Behind the face of a small classroom robot, this half of the head must hold the neck servo so that the head turns with it, even when a hand stops the head and the servo pushes with 1.67 N m. With the shaft's axis and the servo's lower lid as datum, the case is 20 mm wide and 38 high with corners of 2 mm radius, and ends 30 mm behind the axis; the front half joins in a plane 11 mm behind the axis, by two 2.2 mm tapping screws driven from the rear at 14.3 mm to each side and 18 up. A helmet whose inside is 38 mm wide and ends about 37 mm behind the axis covers all above 11 mm and is held at the nape by another such screw, 18 up; below its rim a lead with a 9.5 x 3.8 mm plug comes in, and 500 heads are built a year.

This half needs walls, screw seats and supports for the servo in one shell, so I injection-mould it in ABS, drawn fore and aft, with a 1.5 mm skin.

The screws run in wells open to the rear and side, which end on a 2 mm seat at the joint. The housings round these wells do a second job: their inner walls stand 0.3 mm or less from the servo's sides over the 17 mm up to its rounded corners. They turn the head with the servo, and at 1.67 N m take about 1,670 / 17 = 98 N at the ends of that length.

Rails under the servo and ribs over it leave at most 0.2 mm each. At the rear, the nape boss and a rib above it end exactly at the case and form its back stop. The same boss takes the helmet's screw in a 1.75 mm pilot.

The lead enters through an opening 11 x 5 mm, large enough for its plug and below the helmet's rim. The helmet covers both screw wells.

The part in CadQuery (millimetres):

```python
"""Skull."""

from math import cos, hypot, radians, sin, tan
import cadquery as cq

SERVO_L = 40
SERVO_HALF = 19
SERVO_NOSE = 10
SERVO_END = SERVO_L - SERVO_NOSE
HEAD_FRONT, HEAD_NOSE, HEAD_CHEEK, HEAD_SIDE, HEAD_SEAM, HEAD_BACK, HEAD_CORNER = -17.6, 8, (19.8, -8.5), 21, 11, 39, 11
DOME_Z, CROWN_Z, DOME_SIDE, DOME_FRONT, DOME_BACK = 27, 51.5, 12.5, 4, 17
HELMET_WALL = 2
SHELL_WALL = 1.5
HELMET_PLAY = 0.3
DRAFT = 1
CHIN_Z = -5.5
CHIN_RISE = 13
HEAD_SCREWS = (14.3, 18)
NAPE_SCREW_Z = 18
BOSS_D = 4.6
PILOT_D = 1.8
WELL_W = 5
HEAD_RIB_T = 1.1
HEAD_RIB_X = 7.5
HEAD_LEAD_Z = 5
HEAD_LEAD_WAY = (11, 5)


def both_sides(half):
    """A whole outline from its right half, given from the bottom up."""
    return half + [(-x, y) for x, y in half[::-1] if x]


def trim(form, origin, normal):
    """Takes away what lies beyond a plane, on the side its normal points to."""
    return form.cut(cq.Workplane(cq.Plane(origin, normal=normal)).rect(200, 200).extrude(100))


def head_form(inset):
    """The head's outer shape, or what lies inset within it: a faceted face, a round nape and a dome.
    Sides and ends fall away from the moulds' partings."""
    slope, rise = tan(radians(DRAFT)), CROWN_Z + 0.5 - DOME_Z - inset
    levels = [(z, 0) for z in range(DOME_Z - 36, DOME_Z, 9)] + [(DOME_Z + rise * sin(radians(a)), a) for a in range(0, 85, 14)]
    sections = []
    for z, a in levels:
        shrink = lambda depth: depth - (depth - inset) * cos(radians(a))
        narrow, front, back = shrink(DOME_SIDE), HEAD_FRONT + shrink(DOME_FRONT), HEAD_BACK - shrink(DOME_BACK)
        side, corner = HEAD_SIDE - narrow, HEAD_CORNER - 0.55 * narrow
        nose = HEAD_NOSE - 0.25 * narrow
        half = [(0, front - nose * slope), (nose, front), (HEAD_CHEEK[0] - narrow, HEAD_CHEEK[1] + 0.35 * inset - 0.1 * (narrow - inset)),
                (side, HEAD_SEAM), (side - (back - HEAD_SEAM) * slope, back), (0, back + side * slope)]
        section = cq.Wire.makePolygon([cq.Vector(x, y, z) for x, y in both_sides(half)], close=True)
        nape = [v for v in section.Vertices() if hypot(abs(v.X) - half[4][0], v.Y - half[4][1]) < 0.01]
        sections.append(section.fillet2D(corner, nape))
    form = cq.Workplane(obj=cq.Solid.makeLoft(sections))
    for x in (-1, 1):
        for y in (-1, 1):
            form = trim(form, (0, HEAD_SEAM, CROWN_Z - inset), (x * 1.5 * slope, y * slope, 1))
    return form


def pin(x, z, start, end, diameter):
    """A drafted round along y, of that diameter at start."""
    length = end - start
    return cq.Workplane(obj=cq.Solid.makeCone(
        diameter / 2, diameter / 2 + length * tan(radians(0.6 * DRAFT)), length,
        cq.Vector(x, start, z), cq.Vector(0, 1, 0)))


def blade(x, z, width, height, start, end):
    """A drafted block along y, of that section at start, growing toward end."""
    more = 2 * abs(end - start) * tan(radians(0.6 * DRAFT))
    return (
        cq.Workplane("XZ", origin=(x, start, z))
        .rect(width, height)
        .workplane(offset=start - end)
        .rect(width + more, height + more)
        .loft(ruled=True)
    )


def shell_form(wall):
    """Face and skull as one solid, or the room in them: the head's form, closed by a floor that rises to the chin."""
    form = head_form(HELMET_WALL + HELMET_PLAY + wall)
    for y, rise in ((-1, CHIN_RISE), (1, 0.6 * DRAFT)):
        form = trim(form, (0, HEAD_SEAM, CHIN_Z + wall), (0, y * tan(radians(rise)), -1))
    return form


def servo_ribs(start, end):
    """Two ribs under the roof, which bear on the servo's upper lid."""
    return [blade(s * HEAD_RIB_X, 2 * SERVO_HALF + 10.2, HEAD_RIB_T, 20, start, end) for s in (-1, 1)]


def skull_features():
    """What the skull's mould adds inside, and cuts from outside."""
    x, z = HEAD_SCREWS
    seat, wide = HEAD_SEAM + 2, 12
    housings = [blade(s * (x - WELL_W / 2 - 1.5 + wide / 2), z, wide, WELL_W + 2.6, HEAD_SEAM, HEAD_BACK) for s in (-1, 1)]
    boss = [pin(0, NAPE_SCREW_Z, SERVO_END, HEAD_BACK, BOSS_D), blade(0, 28, HEAD_RIB_T, 10, SERVO_END, HEAD_BACK)]
    wells = [blade(s * (x - WELL_W / 2 + wide / 2), z, wide, WELL_W, seat, HEAD_BACK + 1) for s in (-1, 1)]
    bores = [pin(s * x, z, HEAD_SEAM - 1, seat + 1, 2.4) for s in (-1, 1)] + [pin(0, NAPE_SCREW_Z, SERVO_END, HEAD_BACK + 1, PILOT_D - 0.05)]
    lead_way = [blade(0, HEAD_LEAD_Z, *HEAD_LEAD_WAY, SERVO_END + 1.2, HEAD_BACK + 1)]
    rails = [blade(s * HEAD_RIB_X, -5.2, HEAD_RIB_T, 10, seat, HEAD_BACK) for s in (-1, 1)]
    return housings + boss + rails + servo_ribs(HEAD_SEAM + 8, HEAD_BACK), wells + bores + lead_way


def shell(inside, cut_outside):
    room = shell_form(SHELL_WALL)
    for feature in inside:
        room = room.cut(feature)
    half = trim(shell_form(0), (0, HEAD_SEAM, 0), (0, -1, 0)).cut(room)
    for tool in cut_outside:
        half = half.cut(tool)
    return half


result = shell(*skull_features())
```
